- Closes the top of a truck's battery bay and carries a 24 kg hydraulic pack under the hood.
- Datum: the rear wall's front face on the centre line; x to the right as seen from the truck's front, f forward.
- Rear wall at f = 0. Side plates at x = ±394, from the wall to f = 337.
- Pack: two M10 bolts from below, at x = 35, f = 129 and 211.
- Lock strikes for hood and doors stand and hang at the front, at x = -30 and 11, and need support to f = 365. A gas spring's post stands at x = 271, f = 65 to 115, and presses down with up to 400 N.
- Three hoses, one of 15 mm and two of 11 mm, pass through near x = -350, f = 70 to 105.
- Cables climb in front, from f = 372.
- Floor shocks of three times the weight.
- One a truck, 60 a year.

This is a shelf held on three sides, so a flat plate of S235 does it, laser-cut and welded to the wall and both side plates.

I checked 6 mm as a simple strip across the full 788 mm, leaving out the help of the rear weld. Three times the pack's weight is about 710 N. At the bolt holes that gives 710 x 788 / 4 / 2,058 = 68 MPa. The gas spring and the deck's own weight bring it to about 100 MPa, well inside S235.

The deck is 365 mm deep, so it supports both strikes and the cables in front keep 7 mm. Its front corners are cut back by 28 mm to the ends of the side plates.

The hoses pass through an opening of 55 x 120 mm with 20 mm corner radii. The same opening is repeated on the right. Both lie near the side welds, away from the highest bending. The pack's holes are 11 mm, plain clearance for M10.

CAD program (CadQuery, mm):

```python
"""Top deck."""

import cadquery as cq

HALF = 400
SIDE_T = 6
MAST_Y = -40
BULKHEAD_T = 10
TOP_DECK_T = 6
TOP_DECK_Y = -415
PACK_X = 35
PACK_Y = -220
PACK_BOLT_PITCH = 82
CLEAR = {3: 3.4, 4: 4.5, 5: 5.5, 6: 6.6, 8: 9, 10: 11, 12: 13.5, 16: 17.5}
INSIDE = HALF - SIDE_T
WALL_Y = MAST_Y - BULKHEAD_T
SIDES = (1, -1)


def pair(pitch, middle=0):
    return middle + pitch / 2, middle - pitch / 2


def window(x, y, r):
    """A cutter for a cut-out with round corners, through the deck."""
    return (
        cq.Workplane("XY")
        .center(sum(x) / 2, sum(y) / 2)
        .rect(abs(x[1] - x[0]), abs(y[1] - y[0]))
        .extrude(TOP_DECK_T)
        .edges("|Z")
        .fillet(r)
    )


def make_top_deck():
    """Carries the hydraulic pack. Origin on the underside, 50 behind the rear wall's front face; y runs rearward, so f = -50 - y, and x is to the right as seen from the truck's front"""
    deck = (
        cq.Workplane("XY", origin=(-INSIDE, TOP_DECK_Y, 0))
        .box(2 * INSIDE, WALL_Y - TOP_DECK_Y, TOP_DECK_T, centered=False)
        .edges("|Z")
        .edges("<Y")
        .chamfer(28)
        .faces(">Z")
        .workplane(origin=(0, 0, 0))
        .pushPoints([(PACK_X, y) for y in pair(PACK_BOLT_PITCH, PACK_Y)])
        .hole(CLEAR[10])
    )
    for s in SIDES:
        deck = deck.cut(window((s * 325, s * 380), (-200, -80), 20))
    return deck


result = make_top_deck()
```
